This is the front shell of a display robot's forearm, white and smooth to look at. With the rear shell it holds elbow link, gear motor and wrist cuff together. Each robot has two alike; 80 a year. Origin: elbow centre, z up along the forearm, −y to the front, mm.

- Elbow link: 15.8 diameter cap ending at z −11.8, then a 14.6 lug to −17.5 with a 13 diameter groove from −13.3 to −14.9. A 10.1 slot from side to side takes the motor's gearbox, and leaves the lug only at front and rear.
- Motor: 12 wide, 10 deep, from z −12.2 to −36.2; its encoder behind it reaches −44.2.
- Wrist cuff: 20.4 outside below z −50.3, with a 16 spigot up to −45.9 and a 2.5 hole across it at −48.3.
- Rear shell: meets you at y = 0, with 1.8 holes at x ±8.1, z −33, for 1.6 x 6 thread-forming screws whose heads bear at y = 2.

A 5 N push at the finger tips, about 100 from the elbow, must pass through the joint. Indoor use.

The shell has ribs and pockets inside and a painted curve outside. At 80 a year I print it in PA12 powder, smooth it and paint it white, with the joint faces masked.

The outline swells from 9 mm radius at the elbow to 11.8 and returns to 10.5 at the cuff, so it blends with both metal ends. The wall is 1.2 mm where the inside is hollow, except at the elbow end: there the motor pocket's corners, 8.1 mm from the axis, leave 0.9 mm under the 9 mm outline. Sintered PA12 wants about 0.8 mm. A radius of 8.6 mm would cut the step at the link's cap from 1.1 to 0.7 mm, but leave only 0.5 mm of wall. The rear shell has the same pocket and meets this outline at the seam, so I ask its designer for the same 9 mm there.

At the top, a 1.2 mm rib enters the link's groove and takes pull, while the bore round the 14.6 mm lug takes bending: 5 N × 85 mm = 0.43 N m. At the bottom, a 2.2 mm peg enters the cuff's hole and stops it turning or sliding out.

The motor pocket has 0.2 mm of play at the sides. A solid band round the motor's rear end gives room for two 1.25 mm pilots, nearly 5 mm deep, so no screw shows in front. The joint face stands 0.15 mm back from y = 0, and the screws therefore close the shells onto the metal.

The part in CadQuery (millimetres):

```python
"""Forearm front."""

import cadquery as cq

SEAM = 0.3  # play in the link's groove, behind the motor and across the peg
CLAMP_GAP = 0.3  # between the two sintered halves; each stands half of it off y = 0, so that their screws draw them onto the metal between them
SIDES = (1, -1)  # left, right
LUG_D = 14.6
LUG_END = -17.5
LUG_GROOVE_D, LUG_GROOVE = 13, (-13.3, -14.9)
MOTOR_Z = -12.2
MOTOR_W = 12
MOTOR_H = 10
MOTOR_L = 24
FOREARM_ROWS = [(9, -11.9), (10.3, -19), (11.5, -28), (11.8, -36), (11.4, -43.5), (10.5, -50.2)]  # radius, height; the first leaves 0.9 of wall at the motor pocket's corners
FOREARM_WALL, FOREARM_SCREWS = 1.2, [(s * 8.1, -33) for s in SIDES]
FOREARM = 54.2
CUFF_SPIGOT_D = 16
CUFF_SPIGOT_TOP = 8.3
CUFF_PEG_D = 2.5
CUFF_PEG_Z = 5.9


def block(x, y, z):
    """A box between two values on each axis."""
    size = [abs(b - a) for a, b in (x, y, z)]
    return cq.Workplane("XY").box(*size).translate((sum(x) / 2, sum(y) / 2, sum(z) / 2))


def forearm_body(inset=0.0):
    rows = [(r - inset, z) for r, z in FOREARM_ROWS]
    return (
        cq.Workplane("XZ")
        .moveTo(*rows[0])
        .spline(rows[1:], includeCurrent=True)
        .lineTo(0, rows[-1][1])
        .lineTo(0, rows[0][1])
        .close()
        .revolve(360, (0, 0, 0), (0, 1, 0))
    )


cuff_top, can_end = -FOREARM + CUFF_SPIGOT_TOP, MOTOR_Z - MOTOR_L - SEAM
room = (
    forearm_body(FOREARM_WALL)
    .intersect(block((-20, 20), (-20, 20), (LUG_END, cuff_top)))
    .cut(block((-20, 20), (-20, 20), (can_end - 1.2, can_end + 6)))
)

top, lug, groove = FOREARM_ROWS[0][1], LUG_D / 2, LUG_GROOVE_D / 2 + SEAM
lug_room = (
    cq.Workplane("XZ")
    .polyline([
        (0, top), (lug, top), (lug, LUG_GROOVE[0] - 0.2), (groove, LUG_GROOVE[0] - 0.2),
        (groove, LUG_GROOVE[1] + 0.2), (lug, LUG_GROOVE[1] + 0.2), (lug, LUG_END - 1), (0, LUG_END - 1),
    ])
    .close()
    .revolve(360, (0, 0, 0), (0, 1, 0))
)
spigot_room = (
    cq.Workplane("XY", origin=(0, 0, -FOREARM))
    .circle(CUFF_SPIGOT_D / 2)
    .extrude(CUFF_SPIGOT_TOP + 1)
)
peg = (
    cq.Workplane("XZ", origin=(0, -(CUFF_SPIGOT_D / 2 - 2), 0))
    .center(0, CUFF_PEG_Z - FOREARM)
    .circle((CUFF_PEG_D - SEAM) / 2)
    .extrude(3)
)
screws = cq.Workplane("XZ").pushPoints(FOREARM_SCREWS).circle(1.25 / 2).extrude(5)

half = (
    forearm_body()
    .cut(room)
    .cut(lug_room)
    .cut(block((-MOTOR_W / 2 - 0.2, MOTOR_W / 2 + 0.2), (-MOTOR_H / 2 - 0.2, MOTOR_H / 2 + 0.2), (top, can_end)))
    .cut(block((-5, 5), (-3, 3), (can_end, can_end - 2)))
    .cut(spigot_room)
    .union(peg)
    .cut(block((-20, 20), (-CLAMP_GAP / 2, 20), (0, -FOREARM)))
    .cut(screws)
)

result = half
```
